A walking toy has a crank on each side, and both must be the same part: 400,000 a year. Distances are outwards from the mid-plane.

The hexagonal shaft, 2.0 mm across flats, ends at 15.0 mm. The gearbox wall, from 13.4 to 14.7 mm, has a 4.4 mm bore for the crank to run in. A gear hub on the shaft ends at 5.2 mm and relies on the crank for its end stop. The leg's link has an eye for a 4.0 mm pin, from 16.9 to 23.4 mm, on a throw of 3.3 mm. A child must be able to snap it on and pull it off.

The two pins have to stand half a turn apart, and the child needs a simple way to see it. A stalled motor puts about 4.4 N on the pin. It turns at 83 rpm, dry.

Getting the phase right is the hard part with only one mould. I put an arrow on the outer face, square to the crank pin. The second disc is turned over to face the other side, so when both arrows point the same way the pins are opposed.

ABS lets the pin act as a spring. The pin is 4.0 mm, split by a slit of about 1.15 mm, and has two barbs 0.4 mm proud. Their backs slope at 45 degrees, so a firm pull frees the link. The web has two windows through which the mould forms those backs.

Behind the disc, a 4.2 mm journal runs in the wall and ends at 5.4 mm, 0.2 mm from the gear's hub. A 5.6 mm shoulder at 14.9 mm takes the side thrust. The hexagon socket has crush ribs over its last 2.9 mm.

The disc is 28.8 mm across, with 36 notches round its rim.

CAD program (CadQuery, mm):

```python
"""Crank disc. The pin stands square to the arrow: with both arrows the same way, the two pins are half a turn apart."""

import math
import cadquery as cq

WALL = 1.3                  # shells and legs
FINE_DRAFT = 0.6
RIB_PRESS = 0.2
RIB_ROOT = 0.5
RIB_HEIGHT = 0.35
SLIP = 0.05                 # play of pegs, tabs and shafts in the seats that only locate or key them
PLAY = 0.2                  # play of the cranks' and legs' pivots, on the diameter
FLOAT, CATCH_FLOAT = 0.2, 0.1                       # end float of gears and wheels, and of a leg behind its barbs
LEAD_IN = 0.3
GRIP = 2.9                  # length of a pressed seat that has no draft
CRANK_GEAR_HUB = 10.4
HEX_AF, HEX_LENGTH = 2.0, 30.0

PIN_SLIT, BARB, BARB_WIDTH, BARB_LAND, BARB_WINDOW = 1.15, 0.4, 1.8, 0.3, 1.4
LOWER_HALF = 14.7
THROW = 3.3
DISC_D, DISC_W, DISC_RIM, DISC_WEB, DISC_NOTCHES, NOTCH_D, NOTCH_DEPTH = 28.8, 16.7, 1.6, 1.3, 36, 1.4, 0.35
JOURNAL_D, JOURNAL_W, THRUST_D, THRUST_W = 4.2, CRANK_GEAR_HUB / 2 + FLOAT, 5.6, LOWER_HALF + FLOAT
CRANK_PIN_D, CRANK_CATCH_W, CRANK_TIP_W = 4.0, 23.4, 25.1
ARROW, ARROW_DEPTH = [(1.5, 5.5), (1.5, 8.5), (3.4, 8.5), (0, 12), (-3.4, 8.5), (-1.5, 8.5), (-1.5, 5.5)], 0.2


def turned(points):
    """A profile of (radius, height) points, revolved about Z."""
    return cq.Workplane("XZ").polyline(points).close().revolve(360, (0, 0, 0), (0, 1, 0))


def seat(d, mouth, floor, lead_in=LEAD_IN):
    """The room of a round seat: d at its floor, with a lead-in at its mouth."""
    r = d / 2
    return turned([(0, mouth), (r + lead_in, mouth), (r, mouth + lead_in), (r, floor), (0, floor)])


def crush_rib(d, start, floor, press=RIB_PRESS):
    """A slim rib in a seat, ramped at its start, which a pin of size d crushes."""
    r = (d - press) / 2
    tip, root = r - 0.02, r - 0.02 + RIB_HEIGHT
    half_tip = RIB_ROOT / 2 - RIB_HEIGHT / math.tan(math.radians(60))
    return (
        cq.Workplane("XY", origin=(0, 0, start))
        .polyline([(tip, -half_tip), (root, -RIB_ROOT / 2), (root, RIB_ROOT / 2), (tip, half_tip)])
        .close()
        .extrude(floor - start)
        .cut(seat(2 * r, start, floor))
    )


def barb(centre, d, catch, tip, floor, angle):
    """The barb on one prong of a split pin, and the window under it, down to floor, in which the tool forms its back.

    The back slopes at 45 degrees from the edge of the eye, so that a firm pull frees it.
    """
    r, eye = d / 2, (d + PLAY) / 2 - SLIP
    root, crest = catch - 1, catch + r + BARB - eye
    hook = turned(
        [(r - 0.6, root), (r + BARB, root), (r + BARB, crest + BARB_LAND), (r - 0.2, tip), (r - 0.6, tip)]
    ).intersect(
        cq.Workplane("XY", origin=(d / 2, 0, root - 1)).rect(d, BARB_WIDTH).extrude(tip - root + 2)
    )
    window = turned(
        [(eye - 1, 0), (2 * d, 0), (2 * d, crest + 0.1), (r + BARB + 0.1, crest + 0.1), (eye - 1, root)]
    ).intersect(
        cq.Workplane("XY", origin=(r + (BARB_WINDOW - 0.35) / 2, 0, floor))
        .rect(BARB_WINDOW + 0.35, BARB_WIDTH + 0.5)
        .extrude(tip - floor, taper=FINE_DRAFT)
    )
    return [part.rotate((0, 0, 0), (0, 0, 1), angle).translate((*centre, 0)) for part in (hook, window)]


def slit(centre, d, tip, root):
    length, height = d + 1.4, tip + 0.1 - root
    narrowing = 2 * height * math.tan(math.radians(FINE_DRAFT))
    return (
        cq.Workplane("XY", origin=(*centre, root))
        .rect(length - narrowing, PIN_SLIT - narrowing)
        .workplane(offset=height)
        .rect(length, PIN_SLIT)
        .loft(ruled=True)
    )


pin, back = (THROW, 0), DISC_W - DISC_RIM
disc = (
    cq.Workplane("XY", origin=(0, 0, back))
    .circle(DISC_D / 2)
    .extrude(DISC_RIM)
    .faces(">Z").edges().chamfer(LEAD_IN)
)
# milled rim
disc = disc.cut(
    cq.Workplane("XY", origin=(0, 0, back))
    .polarArray((DISC_D + NOTCH_D) / 2 - NOTCH_DEPTH, 180 / DISC_NOTCHES, 360, DISC_NOTCHES)
    .circle(NOTCH_D / 2)
    .extrude(DISC_RIM)
)
disc = disc.cut(cq.Workplane("XY", origin=(0, 0, back)).circle((DISC_D - 3) / 2).extrude(DISC_RIM - DISC_WEB))
disc = disc.cut(
    cq.Workplane("XY", origin=(0, 0, DISC_W - ARROW_DEPTH)).polyline(ARROW).close().extrude(ARROW_DEPTH)
)

# journal with the hexagon socket
draft_start = LOWER_HALF - WALL - 0.4
journal_end = JOURNAL_D / 2 - (draft_start - JOURNAL_W) * math.tan(math.radians(FINE_DRAFT))
journal = turned([
    (0, DISC_W - DISC_WEB),
    (THRUST_D / 2, DISC_W - DISC_WEB),
    (THRUST_D / 2, THRUST_W),
    (JOURNAL_D / 2, THRUST_W),
    (JOURNAL_D / 2, draft_start),
    (journal_end, JOURNAL_W),
    (0, JOURNAL_W),
]).faces("<Z").edges().fillet(LEAD_IN)
disc = disc.union(journal)
disc = disc.cut(
    cq.Workplane("XY", origin=(0, 0, JOURNAL_W))
    .polygon(6, 2 * (HEX_AF + SLIP) / math.sqrt(3))
    .extrude(HEX_LENGTH / 2 - JOURNAL_W)
)
rib = crush_rib(HEX_AF, HEX_LENGTH / 2 - GRIP, HEX_LENGTH / 2)
for angle in (90, 210, 330):
    disc = disc.union(rib.rotate((0, 0, 0), (0, 0, 1), angle))
disc = disc.cut(seat(HEX_AF - 0.3, JOURNAL_W, JOURNAL_W + 1, 0.5))

# split crank pin
disc = disc.union(
    cq.Workplane("XY", origin=(*pin, DISC_W))
    .circle(CRANK_PIN_D / 2)
    .extrude(CRANK_TIP_W - DISC_W, taper=FINE_DRAFT)
    .faces(">Z").edges().fillet(LEAD_IN)
)
for angle in (90, -90):
    hook, window = barb(pin, CRANK_PIN_D, CRANK_CATCH_W + CATCH_FLOAT, CRANK_TIP_W, THRUST_W - 0.9, angle)
    disc = disc.union(hook).cut(window)
disc = disc.cut(slit(pin, CRANK_PIN_D, CRANK_TIP_W, DISC_W + 0.6))

result = disc
```
